A handwheel at the end of a shear's table drives the back stop through a long 20 mm shaft. The shaft's inner end already runs in two bores some 500 mm away; this bearing supports it beside the wheel.
Datum: the machined seat on the table's end wall, on the shaft's axis; distances outward, mm.
- Seat: round, 80 across, with a 24 mm hole for the shaft. M8 threads 27 to either side of the axis.
- Shaft: 19.96, ground steel, turned by hand at up to 5 Nm.
- Dial: a disc 110 across turns with the wheel. Its screw heads begin at 27, so nothing may reach that far.
- A fixed pointer stands 57 above the axis.
- The bearing must find its own place on the shaft before it is tightened.
- Oiled daily from above.
- 300 a year.

At hand speed, a plain iron bore with a drop of oil is enough; a ball bearing would need a housing and seals. I turn the piece from continuously cast grey iron bar, which is sound right through and needs no pattern.

It is a flange 76 across and 10 thick with a hub 34 across, 24 long overall. That gives the shaft 24 mm of bearing and stays 3 clear of the dial's screws. The flange fits inside the 80 mm seat with room to shift.

The bore is reamed to 20 in the same holding as the turning, so it stands square to the flange. Two 9 mm holes take M8 screws with 0.5 of play all round: the shaft centres the bearing first, and the screws then only clamp it. A 4 mm oil hole enters the hub from its side at 18, outside the flange, and is set to the top in fitting.

The model, in build123d:

```python
"""Shaft bearing."""

from build123d import *

PINION_SHAFT_D = 20
BEARING_D, BEARING_T, BEARING_L, BEARING_SCREW_Y = 76, 10, 24, 27
BEARING_HUB_D, BEARING_OIL_Z, OIL_D = 34, 18, 4
CLEARANCE = {3: 3.4, 5: 5.5, 6: 6.6, 8: 9, 10: 11, 12: 13.5, 16: 17.5}
REAR = (0, 1, 0)
RIGHT = (1, 0, 0)
BELOW = (Align.CENTER, Align.CENTER, Align.MAX)


def facing(way, x, y, z):
    """A place whose z axis points that way."""
    return Plane(origin=(x, y, z), x_dir=REAR if way[0] else RIGHT, z_dir=way).location


def drill(places, d, depth):
    with Locations(*places):
        Cylinder(d / 2, depth, align=BELOW, mode=Mode.SUBTRACT)


def round_corners(sketch, corners):
    """Fillets the sketch at each corner (x, y, radius)."""
    for x, y, radius in corners:
        fillet(sketch.vertices().sort_by_distance((x, y, 0))[0], radius)


def outline(plane, *corners):
    """A polygon on the plane; a corner (x, y, radius) is rounded."""
    points = [corner[:2] for corner in corners]
    if sum(a[0] * b[1] - a[1] * b[0] for a, b in zip(points, points[1:] + points[:1])) < 0:
        points.reverse()
    with BuildSketch(plane) as sketch:
        Polygon(*points, align=None)
        round_corners(sketch, [corner for corner in corners if len(corner) == 3])
    return sketch.sketch


hub = BEARING_HUB_D / 2
with BuildPart() as bearing:
    revolve(outline(Plane.XZ, (0, 0), (BEARING_D / 2, 0), (BEARING_D / 2, BEARING_T - 1), (BEARING_D / 2 - 1, BEARING_T), (hub, BEARING_T, 2),
                    (hub, BEARING_L - 1), (hub - 1, BEARING_L), (0, BEARING_L)))
    Hole(PINION_SHAFT_D / 2)
    drill([Pos(x, 0, BEARING_T) for x in (-BEARING_SCREW_Y, BEARING_SCREW_Y)], CLEARANCE[8], BEARING_T)
    drill([facing(REAR, 0, hub, BEARING_OIL_Z)], OIL_D, hub)

result = bearing.part
```
